Backup cells in a robot's base are changed every year or two through a 107 × 52 mm opening in a flat plate. Please design what closes it.

With the opening's centre as datum, the plate has M3 threads at (±42, ±31) mm. They go right through it, and their screws come with a coating that locks and seals them. A foam gasket, 1.5 mm thick, goes between and is held to 1 mm by Ø6 rings round the screws. Two flush screw heads lie at (0, ±31) and must be covered. A connector's flange starts 36.6 mm above the centre; the plate ends 40.5 mm below it and 68 mm to either side. The plate's own screws have 7.6 mm heads, which stand on it at (±62, 25.5) and (±62, −34).

Coolant splashes it all day, and it has to survive 1 m of water. 5,000 a year.

A metre of water presses on the opening with 107 × 52 × 0.01 = 56 N, but that pushes the lid onto its rings and doesn't load the screws. They hold down the foam: 2,460 mm² at some 0.05 N/mm² push back with 123 N, or 31 N a screw. As a beam between screws 84 mm apart, under the 0.95 N/mm of both long strips, a 2 mm lid bows by 5 × 0.95 × 84⁴ / (384 × 70,000 × 47) = 0.19 mm. That leaves 0.3 mm of the foam's 0.5 mm squeeze, so a flat sheet is enough. I take 2 mm 5052, cut by laser, tumbled and painted against coolant.

The lid measures 115 × 71 mm with 6 mm corners. Sideways it overlaps the opening by 4 mm, and stays 0.7 mm clear of the heads of the plate's own screws. Above and below it overlaps by 9.5 mm, which takes in the screws and the two flush heads. Its top edge at 35.5 mm stays 1.1 mm under the connector's flange.

Four plain 3.4 mm holes come from the same laser cut, and nothing needs bending or tapping. Water can pass these holes as far as the threads, where only the screws' coating stops it, so each change of cells takes four new coated screws.

The model, in build123d:

```python
"""Battery lid."""

from functools import cache
from build123d import *

Z = Vector(0, 0, 1)
CLEAR = {2.5: 2.9, 3: 3.4, 4: 4.5, 5: 5.5, 6: 6.6, 10: 11}
LID_SCREWS = [(i * 42, j * 31) for i in (-1, 1) for j in (-1, 1)]
LID = (115, 71)
LID_T = 2


@cache
def battery_lid_face():
    with BuildSketch() as lid:
        RectangleRounded(*LID, 6)
        with Locations(*LID_SCREWS):
            Circle(CLEAR[3] / 2, mode=Mode.SUBTRACT)
    return lid.face()


with BuildPart() as lid:
    extrude(battery_lid_face(), LID_T, Z)

result = lid.part
```
